In a prosthetic hand, cords close the digits and springs open them again. This spring serves five of the larger hinges in each hand, so 750 are needed a year.
- Hinge travel: up to 90°, closing winds the spring.
- When open it must hold up the heaviest finger, 6.7 N mm about the pin, with a good reserve for friction.
- It sits round a bush 8.26 mm across, in a slot 4.7 mm wide with 5.65 mm of room from the pin's axis.
- Its ends bear in a groove in the inner segment, 8.9 mm long, and a 1.2 mm hole in the outer one, 9.1 mm long. With the hinge open these point opposite ways, with their outer edges 5.05 mm from the axis, about 1.9 mm to each side of the slot's middle.
- Splashes and sweat reach it.

The slot sets the wire. Six turns of 0.6 mm wire, with 0.05 mm between them, take 4.5 of the 4.7 mm. I coil it from 301 stainless spring wire, since sweat gets in, and stress-relieve it.

With a mean diameter of 9.5 mm the rate is 193,000 × 0.6⁴ / (64 × 9.5 × 6) = 6.9 N mm per radian. It is fitted wound up by 110°. Some 6° go in play, and the other 104° give about 12 N mm, nearly twice the finger's weight. Shut, at 200°, it gives 24 N mm and the wire bears about 1,130 MPa, which is high and limits its life.

Closing by a quarter turn shrinks the coil to about 8.5 mm inside, so it still clears the 8.26 mm bush. The legs are straight, 8.5 mm long and tangent to the coil, and slide into their seats without hooks.

The program draws the spring as fitted in the open hinge. It must be coiled to its free shape, before the 110° are wound in: 5.69 turns at a mean diameter of 10.0 mm, with the legs 70° apart instead of opposite.

The part in CadQuery (millimetres):

```python
"""Knuckle spring, drawn as it sits in the open hinge, already wound up by 110 degrees; this isn't its free shape."""

import cadquery as cq

COIL_GAP = 0.05

wire = 0.6
coil = 9.5
turns = 6
leg = 8.5
offset = 0


def half():
    """From the coil's middle to each leg."""
    return turns * (wire + COIL_GAP) / 2


helix = (
    cq.Wire.makeHelix(wire + COIL_GAP, 2 * half(), coil / 2, center=cq.Vector(0, 0, offset - half()))
    .rotate(cq.Vector(0, 0, 0), cq.Vector(0, 0, 1), -90)
    .Edges()[0]
)
start, end = helix.positionAt(0), helix.positionAt(1)
start_dir, end_dir = helix.tangentAt(0).normalized(), helix.tangentAt(1).normalized()
tip = start - start_dir * leg

path = cq.Wire.assembleEdges(
    [
        cq.Edge.makeLine(tip, start),
        helix,
        cq.Edge.makeLine(end, end + end_dir * leg),
    ]
)

spring = (
    cq.Workplane(cq.Plane(origin=tip, normal=start_dir))
    .circle(wire / 2)
    .sweep(cq.Workplane(obj=path), isFrenet=True, transition="transformed")
)

result = spring
```
